A two-finger gripper needs its powered finger, which also turns the other one by gear teeth, 1:1. Datum: servo axis, along z; x points along the shut finger. The forearm's top face is z = 6.3 and ends at x = 11.1.

- **Servo horn:** outer face z = 10, 1.5 mm thick. Hub 7 mm, arm 10 mm long and 4 mm wide at the tip, turned 28° from x toward +y.
- **Screw on the axis:** M2 x 6, head 4 mm wide and 1.6 mm high, into a shaft that ends at z = 8.8.
- **Other finger:** axis at y = -17.3; module 1, 17 teeth to the full circle, 20° pressure angle, teeth from z = 8.6 to 12.6. Shut, your nearest tooth stands a quarter pitch off the line between the axes, toward -x. The pads meet at y = -8.65.

Travel runs from 5° past shut to 60° open. It grips 20 g blocks up to 15 mm wide, about 30 mm from the axis. The servo stalls at 0.18 N m, all of it passed on at worst. 100 a year, for indoor use.

The teeth set the process. The full stall torque at the 8.5 mm pitch radius is 180/8.5 = 21 N. On a 4 mm wide module 1 tooth that bends the root at 21/(4 x 0.3) = 18 MPa. Solid PLA bears that, with the layers lying flat in the plane of the teeth. Layers of 0.1 mm keep the flanks true, and eleven teeth cover the travel.

The finger is 4 mm thick and prints top face down, which leaves the horn's pocket open upward. The pocket is 1.4 mm deep with 0.15 mm of play, so the horn's arm takes the torque and the screw only clamps. Its head sits in a 5 mm counterbore. With the top face down, a flat floor in that counterbore would start in mid-air, as a ring (5 - 2.4)/2 = 1.3 mm wide round the screw's hole. So the floor has two steps of 0.2 mm. First two strips bridge the counterbore, 2.5 mm apart, then two more cross the gap between them and leave a square, in which the round hole starts. That prints without support. The screw's head sits on the first two strips, (4 - 2.5)/2 = 0.75 mm wide under it on each side.

From the gear the finger runs straight, then cranks 45° inward to a pad 9 mm long, ending 35.5 mm from the axis. The pad is 8.2 mm deep for a better hold. That deeper part begins beyond the forearm's end, and a 45° ramp joins it to the thin part. The pad's face stops 0.1 mm short of the meeting line.

The model, in CadQuery:

```python
"""Driven finger."""

from math import acos, cos, degrees, radians, sin, tan
import cadquery as cq

SERVO_UP = 6.8
EAR_T = 2.5
COLLAR_H = 4
COLLAR_TOP = SERVO_UP + COLLAR_H
SPLINE_H = 3
SPLINE_TOP = COLLAR_TOP + SPLINE_H
HORN_HUB_D, HORN_TIP_D, HORN_REACH = 7, 4, 18.5
SHORT_REACH, SHORT_HORN_TURN = 10, 28  # the horn under the driven finger
HORN_WEB = 1.2
HORN_TOP = SPLINE_TOP + HORN_WEB
HORN_PLAY = 0.15
CLEAR_D = 2.4
LEAD_IN = 0.3
BRIDGE_STEP = 0.2  # a slot two layers deep lets a printed hole start in a bridged roof
GRIP_EAR_Z = -2.5  # the gripper servo's ears bear here
MODULE, TEETH, PRESSURE_ANGLE, BACKLASH = 1, 17, 20, 0.05
GEAR_CENTRES = MODULE * TEETH + 0.3
GRIP_Y = GEAR_CENTRES / 2
ROOT_R = MODULE * (TEETH / 2 - 1.25)
FINGER_TOP, FINGER_T, PAD_H = 12.6, 4, 8.2
KNUCKLE_X, CROOK_X, FINGER_L, PAD_L = 22, 20, 35.5, 9
PAD_Y, RAMP_Y = 0.1 - GRIP_Y, -2.2
HEEL_SLOPE, FINGER_CORNER, FINGER_EDGE = 1, 0.8, 0.3
DRIVE_SINK = (5, 1.3)
GRIP_SERVO_Z = GRIP_EAR_Z - EAR_T


def tapered(big_d, small_d, length):
    """Two circles, the small one at x = length, joined by their tangents."""
    slope = acos((big_d - small_d) / 2 / length)
    small, big = [(x + d / 2 * cos(slope), d / 2 * sin(slope)) for x, d in ((length, small_d), (0, big_d))]
    return (
        cq.Workplane("XY")
        .moveTo(small[0], -small[1])
        .threePointArc((length + small_d / 2, 0), small)
        .lineTo(*big)
        .threePointArc((-big_d / 2, 0), (big[0], -big[1]))
        .close()
    )


def horn_outline(play=0, reach=HORN_REACH):
    return tapered(HORN_HUB_D + 2 * play, HORN_TIP_D + 2 * play, reach - HORN_TIP_D / 2)


def polar(radius, angle):
    return radius * cos(radians(angle)), radius * sin(radians(angle))


def tooth_outline():
    """One involute tooth, pointing along +x."""
    pitch_r = MODULE * TEETH / 2
    base_r, tip_r = pitch_r * cos(radians(PRESSURE_ANGLE)), pitch_r + MODULE

    def involute(r):
        angle = acos(min(1, base_r / r))
        return degrees(tan(angle) - angle)

    half = 90 / TEETH - degrees(BACKLASH / 2 / pitch_r) + involute(pitch_r)
    flank = [polar(r, half - involute(r)) for r in (base_r + (tip_r - base_r) * f for f in (0, 0.1, 0.3, 0.6, 1))]
    other = [(x, -y) for x, y in flank]
    return (
        cq.Workplane("XY")
        .moveTo(*other[0])
        .spline(other[1:], includeCurrent=True)
        .threePointArc((tip_r, 0), flank[-1])
        .spline(flank[-2::-1], includeCurrent=True)
        .lineTo(*polar(ROOT_R - 0.5, half))
        .lineTo(*polar(ROOT_R - 0.5, -half))
        .close()
    )


def finger_blank(phase, teeth):
    """Gear sector, cranked finger and deep pad. phase: the turn of the teeth from the mesh line, in pitches."""
    heel_x, low = FINGER_L - PAD_L, FINGER_TOP - FINGER_T
    pitch, tooth = 360 / TEETH, tooth_outline().extrude(FINGER_T).translate((0, 0, low))
    finger = (
        cq.Workplane("XY", origin=(0, 0, FINGER_TOP))
        .polyline([
            (0, 0), (CROOK_X, 0), (heel_x - HEEL_SLOPE, CROOK_X - heel_x + HEEL_SLOPE), (heel_x, PAD_Y), (FINGER_L, PAD_Y),
            (FINGER_L, ROOT_R + KNUCKLE_X - FINGER_L), (KNUCKLE_X, ROOT_R), (0, ROOT_R)])
        .close()
        .extrude(-PAD_H)
        .edges("|Z")
        .filter(lambda e: e.Center().x > 1)
        .fillet(FINGER_CORNER)
    )
    # Thin it behind the pad, with a 45 degree ramp
    behind = (
        cq.Workplane("YZ")
        .polyline([(RAMP_Y, low), (RAMP_Y - PAD_H, low - PAD_H), (FINGER_L, low - PAD_H), (FINGER_L, low)])
        .close()
        .extrude(FINGER_L + 1, both=True)
    )
    finger = finger.cut(behind).faces(">Z").edges().chamfer(FINGER_EDGE)
    gear = cq.Workplane("XY", origin=(0, 0, low)).circle(ROOT_R).extrude(FINGER_T)
    for k in teeth:
        gear = gear.union(tooth.rotate((0, 0, 0), (0, 0, 1), 270 + (phase + k) * pitch))
    return finger.union(gear)


def make_driven_finger():
    blank, horn = finger_blank(-0.25, range(-7, 4)), horn_outline(HORN_PLAY, SHORT_REACH)
    # Pocket for the SG90 short horn
    pocket = (
        horn.extrude(-FINGER_T)
        .rotate((0, 0, 0), (0, 0, 1), SHORT_HORN_TURN)
        .translate((0, 0, GRIP_SERVO_Z + HORN_TOP))
    )
    finger = blank.cut(pocket)
    underside = finger.faces("|Z").faces(">Z[1]").val()
    finger = finger.newObject(underside.innerWires()[0].Edges()).chamfer(LEAD_IN)
    finger = (
        finger.faces(">Z")
        .workplane(origin=(0, 0, FINGER_TOP))
        .cboreHole(CLEAR_D, DRIVE_SINK[0], DRIVE_SINK[1])
    )
    # Steps in the counterbore's floor, which prints as bridges: a slot right across, then a square round the hole
    top = cq.Workplane("XY", origin=(0, 0, FINGER_TOP))
    for steps, length in ((1, DRIVE_SINK[0]), (2, CLEAR_D)):
        depth = DRIVE_SINK[1] + steps * BRIDGE_STEP
        sink = cq.Workplane("XY", origin=(0, 0, FINGER_TOP)).circle(DRIVE_SINK[0] / 2).extrude(-depth)
        slot = cq.Workplane("XY", origin=(0, 0, FINGER_TOP)).rect(length + 0.1, CLEAR_D + 0.1).extrude(-depth)
        finger = finger.cut(sink.intersect(slot))
    return finger


result = make_driven_finger()
```
